Join a 3.0 kg spherical camera to the top of a robot's mast, so that neither can shift after calibration. Datum: the camera's vertical axis, at the mast's upper end.

- Mast: aluminium tube, 76.2 x 63.5 mm outside, 3.2 mm wall, 6 mm corners. Its middle lies 3 mm ahead of the axis. A cover on its front, 15 mm thick at the top, can be taken off first.
- Four M5 rods come up inside the tube, 28 mm to each side, at 25 mm ahead of the axis and 19 mm behind it. They end 8 mm above the tube and pull the whole mast together.
- Camera: flat foot with five M4 threads, 10 mm deep, on a 94 mm circle, the first one straight ahead. Two plugs near the middle need a passage of 28 mm.
- The camera must come off with the mast standing.
- Load: a 100 N push, 58 mm above the camera's foot.
- Indoors. One per robot, 20 a year.

The plate has two screw patterns that must not block each other. The rods lie inside the tube and the camera's screws outside it, so the camera can be unscrewed from below with the rods left tight.

It is a 6061-T6 disc, 108 mm across and 12 mm thick, turned and then milled from below. The diameter leaves 3 mm outside the camera's counterbores. These are 8 mm wide and 4.5 mm deep, which sinks the heads and leaves 7.5 mm of metal under them. The nearest is about 2 mm from the socket for the tube.

That socket is 2 mm deep and 0.35 mm larger than the tube all round. It locates the mast while the rods are tightened, and leaves 10 mm of M5 thread above it.

A 100 N push acts 68 mm above the tube's end. Over the 44 mm between the rods that makes 155 N on two of them, which their tightening outweighs. A 30 mm hole passes the plugs.

The model, in FreeCAD:

```python
"""Camera plate. Its origin lies on the camera's axis, in the plate's underside: the mast's upper end is at z = 2. The front is -y."""

from math import cos, radians, sin
import FreeCAD as App
import Part
from FreeCAD import Vector

CLEAR = {3: 3.4, 4: 4.5, 5: 5.5, 6: 6.6, 8: 9.0}
SIDES = (1, -1)  # the robot's left, then its right


def grid(width, depth, x=0.0, y=0.0):
    return [(x + i * width / 2, y + j * depth / 2) for j in SIDES for i in SIDES]


def around(radius, *angles):
    """Places on a circle, by their angle from the front."""
    return [(radius * sin(radians(a)), -radius * cos(radians(a))) for a in angles]


MAST_W = 76.2
MAST_D = 63.5
MAST_CORNER_R = 6
MAST_V = -3
MAST_SOCKET, MAST_PLAY = 2, 0.35
TIE_RODS = grid(56, 44, 0, MAST_V)
CAMERA_PLATE_D, CAMERA_PLATE_T, CAMERA_CABLE_D = 108, 12, 30
CAMERA_SCREWS = around(47, *range(0, 360, 72))  # the five M4 threads in the camera's foot; their circle is to be checked against its maker's drawing
CAMERA_COUNTERBORE_D, CAMERA_COUNTERBORE = 8, 4.5


def holes(spots, d, depth):
    """Cylinders that rise from the underside."""
    return [Part.makeCylinder(d / 2, depth, Vector(x, y, 0)) for x, y in spots]


def turned(profile):
    """A body of revolution about z from (radius, z) corners; a third number breaks that corner."""
    corners = [Vector(p[0], 0, p[1]) for p in profile]
    points = []
    for i, p in enumerate(profile):
        corner = corners[i]
        if len(p) > 2:
            for neighbour in (corners[i - 1], corners[(i + 1) % len(corners)]):
                points.append(corner + (neighbour - corner).normalize() * p[2])
        else:
            points.append(corner)
    section = Part.Face(Part.makePolygon(points + points[:1]))
    return section.revolve(Vector(0, 0, 0), Vector(0, 0, 1), 360)


def mast_end(height, grow=0.0):
    width, depth = MAST_W + 2 * grow, MAST_D + 2 * grow
    block = Part.makeBox(width, depth, height, Vector(-width / 2, MAST_V - depth / 2, 0))
    upright = [e for e in block.Edges if e.BoundBox.ZLength > height / 2]
    return block.makeFillet(MAST_CORNER_R + grow, upright)


part = turned([(CAMERA_CABLE_D / 2, 0), (CAMERA_PLATE_D / 2, 0, 1), (CAMERA_PLATE_D / 2, CAMERA_PLATE_T, 1), (CAMERA_CABLE_D / 2, CAMERA_PLATE_T, 1)])
part = part.cut(mast_end(MAST_SOCKET, MAST_PLAY))
part = part.cut(holes(TIE_RODS, 5, CAMERA_PLATE_T))
part = part.cut(holes(CAMERA_SCREWS, CLEAR[4], CAMERA_PLATE_T))
part = part.cut(holes(CAMERA_SCREWS, CAMERA_COUNTERBORE_D, CAMERA_COUNTERBORE))

result = part.removeSplitter()
Part.show(result)
```
